A small cover keeps mud and spray off the screw that holds a valve's hand lever, and a service hand must be able to prise it out with a blade and press it back. Measured from its seat in the lever, a recess 38.2 mm in diameter, the well below is 32 mm across and 9 mm deep; the screw's 10 mm head ends 1.4 mm below the seat, and two catches, each 8 mm wide and 30.2 mm apart across the well, have their undersides 4.5 mm down. The lever already has a notch at the rim for the blade; the cover sits in the sun, and 6,000 are needed a year.

It has to snap in and out by hand, so I mould it in polypropylene, which flexes without cracking, in a UV-stabilised grade. The disc is 38 mm across, 0.1 mm clear of its recess all round, and slightly domed to 3.5 mm above the seat, so that water runs off.

A skirt 30 mm in diameter passes between the catches. Its bead is 31.2 mm across, so each catch holds it by 0.5 mm, and the bead starts 0.1 mm under the catches so that the disc can reach its seat. The skirt's wall is only 1.2 to 1.3 mm, thin enough to give as the bead passes, and its tapered end leads it in. It stops 0.8 mm above the well's floor.

The bead's upper face slopes at 45°, from 30 mm across at its top to 31.2 mm across 0.6 mm lower, so that the skirt gives as the cap is prised up. The undersides of the catches are square to the pull; with a square face on the bead too, the cap would snap in but not come out, and a blade would have to tear the bead or bend the disc to free it. The cap can lift 0.2 mm before the slope meets the catches.

The bead runs all the way round, so the cap goes in at any angle. Two jaws in the mould form the skirt and bead, so nothing has to be stripped off a core by force.

The model, in CadQuery:

```python
"""Lever cap, drawn in its place on the valve.

z runs up from the centre of the valve's ball; the cap's seat is at z = 120.5.
"""

import math
import cadquery as cq

PLAY = 0.2
CATCH_BOTTOM = 116
CAP_R, CAP_SEAT, CAP_RIM, CAP_TOP = 19, 120.5, 122, 124
SKIRT_R, SKIRT_END, BEAD, CAP_WALL = 15, 112.3, 0.6, 1.6
BEAD_TOP = CATCH_BOTTOM - PLAY / 2


def dome_mid(r, z, top):
    """Middle of the arc that leaves the axis level at top and ends at (r, z)."""
    h = top - z
    radius = (r**2 + h**2) / (2 * h)
    a = math.atan2(h, r)
    return radius * math.sin(a), top - radius * (1 - math.cos(a))


inner = SKIRT_R - CAP_WALL + 0.4
cap = (
    cq.Workplane("XZ")
    .moveTo(0, CAP_TOP)
    .threePointArc(dome_mid(CAP_R - 0.1, CAP_RIM, CAP_TOP), (CAP_R - 0.1, CAP_RIM))
    .lineTo(CAP_R, CAP_SEAT)
    .lineTo(SKIRT_R, CAP_SEAT)
    .lineTo(SKIRT_R, BEAD_TOP)
    .lineTo(SKIRT_R + BEAD, BEAD_TOP - BEAD)  # 45 degrees, so that the cap can be prised out
    .lineTo(SKIRT_R - PLAY, SKIRT_END)
    .lineTo(inner, SKIRT_END)
    .lineTo(inner - 0.1, CAP_SEAT + 0.7)
    .threePointArc(
        dome_mid(inner - 0.1, CAP_SEAT + 0.7, CAP_TOP - CAP_WALL),
        (0, CAP_TOP - CAP_WALL),
    )
    .close()
    .revolve(360, (0, 0), (0, 1))
)

result = cap
```
